- Trim along the foot of a robot's side. It closes the gap between a steel platform and the removable side panel above, and stays on when the panel comes off.
- Datum: the body's outer face and the platform's top.
- The platform's edge lies 10 mm behind the outer face. It has M5 threads 24 mm in, at the middle and 350 mm to each side.
- The panel starts 14 mm up. Its lower flange, at that height, covers the screws.
- Fixed end covers begin 431 mm to each side of the middle.
- Posts stand on the platform from 36 mm inward.
- No load but knocks from shoes and brooms. 400 a year.

An angle does the job: an upright lip in the body's outer face, and a flange on the platform for the screws. It is laser-cut from 2 mm DC01 and bent once, with an inside radius of 2 mm.

The lip is 13 mm high, which leaves a 1 mm seam under the panel. The flange reaches 34 mm in. That puts 10 mm of sheet behind the screws' centres and stops 2 mm short of the posts. It bridges the 10 mm where the platform is set back, so the lip needs no support of its own.

At 861 mm long it ends 0.5 mm from the covers on each side. The three 5.5 mm holes give the M5 screws 0.5 mm of play to line it up with them. It is painted in the body's colour.

CAD program (CadQuery, mm):

```python
"""Sill."""

import cadquery as cq

SHEET = 2
BEND_R = 2
SEAM = 1
PLATFORM = 195
SILL_TOP = 208
FOOT_FLANGE = 34
FOOT_SCREW_IN = 24
PANEL_X = 430
SILL_FIXINGS = [-350, 0, 350]
CLEAR = {3: 3.4, 4: 4.5, 5: 5.5, 6: 6.6, 8: 9, 10: 11}


def make_sill():
    outer_r = BEND_R + SHEET
    sill = (
        cq.Workplane("YZ")
        .moveTo(-FOOT_FLANGE, 0)
        .lineTo(-outer_r, 0)
        .tangentArcPoint((outer_r, outer_r))
        .lineTo(0, SILL_TOP - PLATFORM)
        .lineTo(-SHEET, SILL_TOP - PLATFORM)
        .lineTo(-SHEET, outer_r)
        .tangentArcPoint((-BEND_R, -BEND_R))
        .lineTo(-FOOT_FLANGE, SHEET)
        .close()
        .extrude(PANEL_X + SEAM / 2, both=True)
    )
    return (
        sill.copyWorkplane(cq.Workplane("XY", origin=(0, 0, SHEET)))
        .pushPoints([(x, -FOOT_SCREW_IN) for x in SILL_FIXINGS])
        .hole(CLEAR[5], SHEET)
    )


result = make_sill()
```
